The base of our press-unloading robot needs its round wall. It stands on a floor flange and carries, 95 mm higher, a 600 mm steel deck with the slewing ring. Everything above weighs about 750 kg and tips it with up to 5.1 kN m, when a pallet sticks in the press.

Eight ribs bear on its outside at 300 mm radius, at 22.5° and every 45° from there. Inside, a 40 mm cable bundle rolls along the wall with its centre at 270 mm radius. Hands and connectors must get in at 135° and at 180°, each through a flat frame on the outside with an opening of 170 x 72 mm, centred 47.5 mm up. An M8 screw for the hall's bonding strap goes at 253.5°, 38 mm up. The hall is dry and dusty. We build 60 a year.

The deck and ribs give the outside, 600 mm, and the cable bundle needs a bore of at least 580. That leaves 10 mm for the wall. Strength doesn't ask for it: the tipping moment gives 5.1e6 / (π × 295² × 10) = 1.9 MPa in a closed ring, and about twice that beside the windows. But 10 mm welds well to thick plates and gives the M8 bonding screw a full thread without a boss.

I cut a strip of S235 by laser, 95 mm wide, and only mark both windows on its outer face, then roll it and weld it shut. After that I cut the windows by plasma along the marks and dress their edges. This needs no tooling and wastes far less than turning a ring. The windows can't be cut out before rolling: they would leave only 23 of the 95 mm to bend, and the strip would kink there. The seam lies at 0°, midway between two ribs and opposite the window at 180°.

Each window spans 34°, a chord of 175 mm outside and 170 mm inside, to match the frame's 170 mm opening. At 72 mm high it leaves 11.5 mm of wall above and below, which keeps the ring closed along both welds.

The model, in FreeCAD:

```python
"""Drum. Its lower edge is z = 0, and angles run from +x toward +y: the seam lies on +x, the window at 180° on -x.

WINDOW_AT and BOND count as the robot's base does: heights from the floor, angles from a zero that lies at 67.5° here.
"""

import FreeCAD as App
import Part
from FreeCAD import Vector

FLANGE_T = 30
DRUM_D, DRUM_T, DRUM_H = 600, 10, 95
RIBS = 8
WINDOW_AT, WINDOW_ARC, WINDOW_H = 112.5, 34, 72  # the window at 180°, as the base counts; the other lies one rib before it
WINDOW_TURNS = (0, -360 / RIBS)
BOND = dict(at=186, z=68, thread=8)  # the bonding strap's screw, as the base counts
UP = Vector(0, 0, 1)


def radial_hole(d, depth, outside_d, degrees, z):
    """A hole's cylinder, from the outside of a cylinder about z inward."""
    hole = Part.makeCylinder(d / 2, depth, Vector(outside_d / 2, 0, z), Vector(-1, 0, 0))
    return hole.rotated(Vector(0, 0, 0), UP, degrees)


def sector(d, height, z, middle, arc):
    """So many degrees of a cylinder of diameter d about z."""
    wedge = Part.makeCylinder(d / 2, height, Vector(0, 0, z), UP, arc)
    return wedge.rotated(Vector(0, 0, 0), UP, middle - arc / 2)


BOND_SCREW = radial_hole(BOND["thread"], DRUM_T + 1, DRUM_D, BOND["at"] - WINDOW_AT + 180, BOND["z"] - FLANGE_T)

drum = Part.makeCylinder(DRUM_D / 2, DRUM_H).cut(Part.makeCylinder(DRUM_D / 2 - DRUM_T, DRUM_H))
for turn in WINDOW_TURNS:
    drum = drum.cut(sector(DRUM_D + 2, WINDOW_H, (DRUM_H - WINDOW_H) / 2, 180 + turn, WINDOW_ARC))
drum = drum.cut(BOND_SCREW)

result = drum
Part.show(result)
```
